Design the block that holds one end of a hinge pin on a warehouse robot's cast base. The 25 mm pin lies 20 mm above a machined pad with two M8 threads, 26 mm to each side of the pin's axis. Two such blocks hold each pin, one at each end, and the same part must serve both. At the inner block, spring sleeves 12 mm across stand 5 mm out of the pad round the screws. The outer pad has none, because the pin itself lines that block up. In the middle of the outer block the pin has a groove 6.4 mm wide and 22 mm across, by which it must be kept from sliding out. One block takes up to 5 kN, mostly upward. Yearly need: 4,000.

One shape can serve both ends if the sleeve seats are simply left empty at the outer one. I laser-cut the outline from 15.9 mm S355 plate, face the foot, and make the bore from that face so that the 20 mm height is right. The pin bears hardest on the outer block, where its groove leaves 15.9 − 6.4 = 9.5 mm of the plate's thickness: 5,000/(25 × 9.5) = 21 MPa, which is little for S355.

The head is 38 mm across, which leaves 6.5 mm round the bore. An M8 screw head is 13 mm across, so at 26 mm from the axis it clears the upright by 0.5 mm. The foot is 12 mm thick and 66 mm long. Its seats for the sleeves are 5.3 mm deep, so the foot still rests on the pad and not on the sleeves.

A threaded M6 hole runs from the top into the bore. A set screw there stands in the pin's groove.

CAD program (CadQuery, mm):

```python
"""Pivot block. The pin's axis is z and y points up; the foot's face, which stands on the pad, is at y = -20."""

import cadquery as cq

SIDES = (1, -1)
T_16 = 15.88
CLEAR = {3: 3.4, 4: 4.5, 5: 5.5, 6: 6.6, 8: 9, 10: 11}
LEAD_IN = 0.5  # chamfer at the mouth of a fitted bore
PIVOT_Z = 74
PIVOT_D = 25
PIVOT_BOLTS, PIVOT_R, FOOT_T, TOE = 26, 19, 12, 7
SHEAR_SLEEVE = (12, 10)
PAD_Z = 54


def pedestal(height, radius, bolts, thickness):
    """A pillow block's body about its bore."""
    toe = bolts + TOE
    return (
        cq.Workplane("XY")
        .moveTo(-toe, -height)
        .lineTo(toe, -height)
        .lineTo(toe, FOOT_T - height)
        .lineTo(radius, FOOT_T - height)
        .lineTo(radius, 0)
        .threePointArc((0, radius), (-radius, 0))
        .lineTo(-radius, FOOT_T - height)
        .lineTo(-toe, FOOT_T - height)
        .close()
        .extrude(thickness)
    )


BLOCK_RECESS = SHEAR_SLEEVE[1] / 2 + 0.3
PIVOT_H = PIVOT_Z - PAD_Z

part = pedestal(PIVOT_H, PIVOT_R, PIVOT_BOLTS, T_16)

# The pin's bore, with its lead-in
part = part.cut(cq.Workplane("XY").circle(PIVOT_D / 2).extrude(T_16))
part = (
    part.faces(">Z")
    .edges("%CIRCLE")
    .edges(cq.selectors.RadiusNthSelector(0))
    .chamfer(LEAD_IN)
)

# For two screws, each with a seat for its sleeve
part = (
    part.copyWorkplane(cq.Workplane("XZ", origin=(0, -PIVOT_H, T_16 / 2)))
    .pushPoints([(k * PIVOT_BOLTS, 0) for k in SIDES])
    .cboreHole(CLEAR[8], SHEAR_SLEEVE[0], BLOCK_RECESS, depth=FOOT_T)
)
part = part.faces("<Y").edges("%CIRCLE").chamfer(LEAD_IN)

# From the top into the bore
part = part.cut(
    cq.Workplane("XZ", origin=(0, 0, T_16 / 2)).circle(3).extrude(-(PIVOT_R + 1))
)

result = part
```
